On a robot scrubber-dryer a curved rubber blade wipes the floor. Something has to press it evenly against the steel wall in front of it, and has to come off when the blade is changed.

Requirements, with heights from the floor:
- The blade is 3 mm thick and 45 tall. Its rear face lies on a radius of 789.8 mm, centred ahead of it, over 28.5° each side of the middle.
- The wall has M4 threads at 29 up, at 7°, 19° and 27° each side.
- A cover plate closes the top at 45.
- Driving forward, the floor drags the blade's edge back with up to 120 N in all. The edge must trail, but not fold under.
- It is always wet with dirty water and alkaline detergent.
- 300 a year.

A strip behind the blade, as long as the blade itself, spreads six screws' pressure along the rubber. Loose washers would let it gape between screws that stand up to 193 mm apart.

It lies on the outside of the curve, so rubber pushing back puts it in tension. The floor pulls 29 mm below the screws and the strip's lower edge holds the blade 17.5 below them, where its rounding begins, so the strip takes about 120 × 29/17.5 = 199 N. Over 786 mm that is 0.253 N/mm × 790 = 200 N along the strip, or about 3.9 N/mm² in its 1.52 × 34 mm; 304 yields at about 200. It can therefore be thin: 1.52 mm stainless 304, which stands the detergent without a coating that would wear.

The strip is laser cut with six 4.5 mm holes and rolled to the blade's radius. Its top meets the cover plate. Its lower edge stops 11 mm above the floor. The blade bends over that edge, and this short free length keeps it from folding under. Left square, as the laser cuts it, the edge would notch the rubber and could cut the hands that change the blade. So while the strip is still flat, all its edges are deburred and the lower edge's two long corners are rounded to 0.5 mm.

CAD program (FreeCAD, mm):

```python
"""Rear band: the strip behind the blade. The origin lies on the floor, 555 behind the centre of the blade's curve; y points forward, z up."""

import FreeCAD as App
import Part
from FreeCAD import Vector
from math import cos, radians, sin

PLATE = 4.76
SHEET = 3.04
THIN = 1.52
CLEAR = {3: 3.4, 4: 4.5, 5: 5.5, 6: 6.6, 8: 9}  # ISO 273 clearance holes
Z = Vector(0, 0, 1)


def toward(yaw, pitch):
    """The direction so many degrees to the right of forward, and upward."""
    return Vector(sin(radians(yaw)) * cos(radians(pitch)), cos(radians(yaw)) * cos(radians(pitch)), sin(radians(pitch)))


SQUEEGEE_TOP = 48
BLADE_T = 3
BAND_LOW = 11
BAND_ROUND = 0.5  # the lower edge's long corners, as the blade bends over them; all other edges are deburred
SQUEEGEE_UNDER, BLADE_PACK = SQUEEGEE_TOP - SHEET, PLATE + BLADE_T + THIN
REAR_ARC = (555, 782, 28.5, 1, (-27, -19, -7, 7, 19, 27))  # centre y, radius of the wall's front face, half angle, the way its layers go, screws


def arc_layer(arc, under, thick):
    """Inner and outer radius of a layer that lies so far behind the wall's front face."""
    return sorted(arc[1] + arc[3] * depth for depth in (under, under + thick))


def arc_point(arc, out, angle, z=0):
    return Vector(0, arc[0], z) + toward(180 - angle, 0) * (arc[1] + arc[3] * out)


def band_screw(arc, angle, d, deep, above=1):
    """The drill for one screw, from above the band's outer face to so deep below it."""
    out = toward(180 - angle, 0) * arc[3]
    return Part.makeCylinder(d / 2, deep + above, arc_point(arc, BLADE_PACK, angle, 29) - out * deep, out)


arc = REAR_ARC
under = PLATE + BLADE_T
thick = THIN
low = BAND_LOW
hole = CLEAR[4]

inner, outer = arc_layer(arc, under, thick)

# Section in the XZ plane, with x as the radius
r = BAND_ROUND
bend = r * (1 - cos(radians(45)))  # from a corner's sides to the middle of its round
a = Vector(inner + r, 0, low)
b = Vector(outer - r, 0, low)
c = Vector(outer, 0, low + r)
d = Vector(outer, 0, SQUEEGEE_UNDER)
e = Vector(inner, 0, SQUEEGEE_UNDER)
f = Vector(inner, 0, low + r)
section = Part.Wire([
    Part.LineSegment(a, b).toShape(),
    Part.Arc(b, Vector(outer - bend, 0, low + bend), c).toShape(),
    Part.LineSegment(c, d).toShape(),
    Part.LineSegment(d, e).toShape(),
    Part.LineSegment(e, f).toShape(),
    Part.Arc(f, Vector(inner + bend, 0, low + bend), a).toShape(),
])

strip = Part.Face(section).revolve(Vector(0, 0, 0), Z, 2 * arc[2])
strip.Placement = App.Placement(Vector(0, arc[0], 0), App.Rotation(Z, -90 - arc[2]))
strip = strip.cut([band_screw(arc, angle, hole, BLADE_PACK + 1) for angle in arc[4]])

result = strip
Part.show(result)
```
